An air cylinder swings a figure's arm through this lever, which sits on a 15 mm shaft, on a seat 12 mm long with a 5 mm cross hole at its middle that stands vertical when the arm hangs. Seen from that shaft with the arm hanging, the cylinder's eye must sit 45 mm away, forward and 35° below level; it is held by an M10 bolt, and the centre of its ball lies 11 mm outside the lever's face. The cylinder pushes with 691 N, which makes up to 31 N m on the shaft, the arm travels from 10° back to 80° forward, and 24 levers are needed a year.

A flat lever of 12 mm 6061 aluminium fills the shaft's seat exactly, and the laser cuts its outline. Only the bore, the thread and the cross hole need further work.

The outline is a belt round two discs, 16 mm in radius at the shaft and 11 mm at the eye. The eye end is tapped M10 through the full 12 mm, with 6 mm of metal round the thread.

A 5 mm spring pin through lever and shaft carries the torque: 31 / 0.015 = 2.1 kN at each side of the shaft. The weakest section is the hub, where bore and pin hole meet and 7 mm of the thickness remains. There 31 N m gives about 29 MPa, roughly a tenth of the alloy's yield strength. That margin also covers the twist from the eye sitting to one side.

The model, in CadQuery:

```python
"""Shoulder lever."""

import math
import cadquery as cq

LEAD_IN = 0.4
SHOULDER_D = 15
LEVER = 45
LEVER_T = 12
LEVER_DROP = 35
SHOULDER_R = 16
END_R = 11


def polar(r, degrees):
    return r * math.cos(math.radians(degrees)), r * math.sin(math.radians(degrees))


end = polar(LEVER, -LEVER_DROP)


def on_end(degrees):
    """A point on the rim of the lever's small end."""
    x, y = polar(END_R, degrees)
    return end[0] + x, end[1] + y


# The straight flanks touch both round ends at these angles
turn = math.degrees(math.acos((SHOULDER_R - END_R) / LEVER))
low, high = -LEVER_DROP - turn, -LEVER_DROP + turn

lever = (
    cq.Workplane("XY")
    .moveTo(*polar(SHOULDER_R, low))
    .lineTo(*on_end(low))
    .threePointArc(on_end(-LEVER_DROP), on_end(high))
    .lineTo(*polar(SHOULDER_R, high))
    .threePointArc(polar(SHOULDER_R, 180 - LEVER_DROP), polar(SHOULDER_R, low))
    .close()
    .extrude(LEVER_T)
)

# A seat right through, with a lead-in at both ends
lever = lever.faces(">Z").workplane(origin=(0, 0, 0)).hole(SHOULDER_D)
lever = lever.edges("%CIRCLE").edges(cq.selectors.RadiusNthSelector(0)).chamfer(LEAD_IN)

lever = lever.faces(">Z").workplane(origin=(0, 0, 0)).pushPoints([end]).hole(10)

# Cross hole through the shoulder
lever = lever.cut(cq.Workplane("XZ", origin=(0, 20, LEVER_T / 2)).circle(5 / 2).extrude(45))

result = lever
```
